- Seals a servo's three-wire lead where it leaves the case, and takes the pull on it.
- Sits in a notch of a 2 mm wall whose outer face is x 0, inward positive; z is up from the case's base. The notch is 5.8 wide at its floor, z 6.4, and 6.2 at the rim, z 9.8.
- The upper case closes over it. Its end wall is at z 10.4, with a lip down to z 9.8 from x 1.1 to the wall's inner face at x 1.9.
- A 0.8 mm gasket cord crosses the notch at x 0.7, outside the lip.
- Lead: flat ribbon, three wires of 1.6 mm at 1.6 pitch, thin webs between; centre z 8.2.
- Outside, 8 mm of length is free for it.
- Mud, water, oil and grease; −15 to 70 °C. The lead is bent often.
- 30,000 a year.

The plug has to seal on the notch, the gasket and three wires at once, so it must be soft. Nitrile rubber also stands grease and oil. It is pressed in a mould, with a side core for the wires' slot.

The neck is 0.2 mm larger than the notch all round, so closing the case squeezes it. The same squeeze presses it on the wires, whose holes are 1.4 mm for 1.6 mm wires; a 0.6 mm slit takes the webs.

Where the gasket crosses, the neck's top is cut down to z 9.8 over the outer 1.1 mm, so the cord runs straight on.

Inside, a flange 8.4 wide and 1.5 thick bears on the wall when someone pulls the lead. Outside, a boot 7.6 wide and 6.3 long supports the ribbon where it bends.

The model, in CadQuery:

```python
"""Grommet. Here x counts from the middle of the case: the wall's outer face is at x = -32.5."""

import math
import cadquery as cq

LENGTH = 65
WALL = 2
CASE_Z0 = 10.4
GASKET_CORD, GASKET_GAP, GASKET_INSET = 0.8, 0.6, 0.7
SEAM_INSET = GASKET_INSET + GASKET_CORD / 2  # the upper case's lip, round which the gasket is stretched
BOTTOM_RIM_Z = CASE_Z0 - GASKET_GAP
NOTCH_W, NOTCH_Z, NOTCH_DRAFT = 6.2, 6.4, 3
WIRE_D = 1.6
WIRE_WEB = 0.6
WIRE_Z = 8.2
BOOT_L, BOOT_W, BOOT_Z0, FLANGE_T, FLANGE_W, GROMMET_SQUEEZE = 6.3, 7.6, 5.9, 1.5, 8.4, 0.2


def notch_outline(grow=0.0):
    """The cable notch, seen from the end."""
    foot = NOTCH_W / 2 - (BOTTOM_RIM_Z - NOTCH_Z) * math.tan(math.radians(NOTCH_DRAFT))
    half = [(foot + grow, NOTCH_Z - grow), (NOTCH_W / 2 + grow, BOTTOM_RIM_Z + grow)]
    points = half + [(-y, z) for y, z in reversed(half)]
    return cq.Workplane("YZ", origin=(-LENGTH / 2, 0, 0)).polyline(points).close()


def wire_slot():
    """Grips the ribbon's three wires and the webs between them."""
    return (
        cq.Workplane("YZ", origin=(-LENGTH / 2, 0, WIRE_Z))
        .rect(2 * WIRE_D, WIRE_WEB)
        .extrude(2 * BOOT_L, both=True)
        .pushPoints([(-WIRE_D, 0), (0, 0), (WIRE_D, 0)])
        .circle((WIRE_D - GROMMET_SQUEEZE) / 2)
        .extrude(2 * BOOT_L, both=True)
    )


outside, inside = -LENGTH / 2, -LENGTH / 2 + WALL + 0.1
grommet = (
    cq.Workplane("YZ", origin=(outside, 0, (BOOT_Z0 + CASE_Z0) / 2))
    .rect(BOOT_W, CASE_Z0 - BOOT_Z0)
    .extrude(-BOOT_L)
    .edges("|X")
    .fillet(0.6)
)
grommet = grommet.union(notch_outline(GROMMET_SQUEEZE).extrude(inside - outside))
# The squeezed neck grips the wires; the inner flange passes their pull to the wall
flange = cq.Workplane("XY", origin=(inside, 0, NOTCH_Z - 1)).box(
    FLANGE_T, FLANGE_W, CASE_Z0 - NOTCH_Z + 1, centered=(False, True, False)
)
# The gasket crosses the neck in a groove
groove = cq.Workplane("XY", origin=(outside, 0, BOTTOM_RIM_Z)).box(
    SEAM_INSET, FLANGE_W, 1, centered=(False, True, False)
)
grommet = grommet.union(flange).cut(groove).cut(wire_slot())

result = grommet
```
